Inside a hollow robot joint, the cables need shielding from a motor shaft that spins round them at 3000 rpm. The same piece must carry the joint's output angle back to a sensor magnet behind the motor.

Levels are from the reducer's seat, positive toward the output:

- Output hub: bore 10 mm, from 16.5 to 25. The piece is fixed here and turns with it.
- Motor shaft: bore 12 mm, ending at −73.5.
- Bronze bush in the shaft's end: 9.98 mm bore, from −73.5 to −67.5. It steadies the piece's far end.
- Magnet ring: bonded on behind the shaft, from −76.5 to −74.

One bus cable of 1.8 mm and two cores of 1.4 mm pass through and twist with the joint. The magnet's field mustn't be disturbed. 300 a year.

Annealed 304 is practically non-magnetic, so it leaves the sensor's field alone, and it wears well in bronze. Cold drawing makes it slightly magnetic, so the tube must be ordered annealed after drawing. Drawn tube of 11.1 × 1.5 mm fits the 12 mm shaft with 0.44 mm all round. Its 8.1 mm bore leaves the three cores free to twist.

The tube is sawn to 102.5 mm, from −76.5 to 26, and only its ends are turned. The front end is 10.04 mm, a press fit of 0.04 mm in the hub, up to a shoulder at 16.5 that sets the depth. It stands 1 mm out of the hub, so the cables don't touch the hub's edge.

The rear end is 9.93 mm over 11 mm. That gives 0.05 mm of running play in the bush and leaves a seat for the magnet ring behind it. Tumbling rounds the edges that the cables touch.

The part in OpenSCAD (millimetres):

```openscad
// Small cable tube.

$fn = 96;

BRAKE_LENGTH = 14;
CABLE_TUBE = 11.112;
CABLE_TUBE_WALL = 1.5;
TUBE_SEAT = 10;
TUBE_BUSH = 6;

output_z = 15;
hub_height = 10;
bearing_z = -49;

hub_top = output_z + hub_height;
brake_z = bearing_z - 7;
tail_z = brake_z - BRAKE_LENGTH - 3.5;
tube_z = tail_z - 3;

TUBE_PRESS = 0.04;
TUBE_JOURNAL = TUBE_SEAT - 0.07;  // the pressed bush closes by 0.02, which leaves 0.05 of running play

// The turned ends: one is pressed into the hub, the other runs in the rotor shaft's bush.
seat = TUBE_SEAT + TUBE_PRESS;
top = hub_top + 1;
seat_z = output_z + 1.5;
journal = TUBE_JOURNAL;
tail = tube_z;
journal_z = tail_z + TUBE_BUSH + 2;

way = CABLE_TUBE - 2 * CABLE_TUBE_WALL;
chamfer = 0.3;

rotate_extrude()
    polygon([
        [way / 2, tail],
        [journal / 2 - chamfer, tail],
        [journal / 2, tail + chamfer],
        [journal / 2, journal_z],
        [CABLE_TUBE / 2, journal_z],
        [CABLE_TUBE / 2, seat_z],
        [seat / 2, seat_z],
        [seat / 2, top - chamfer],
        [seat / 2 - chamfer, top],
        [way / 2, top]
    ]);
```
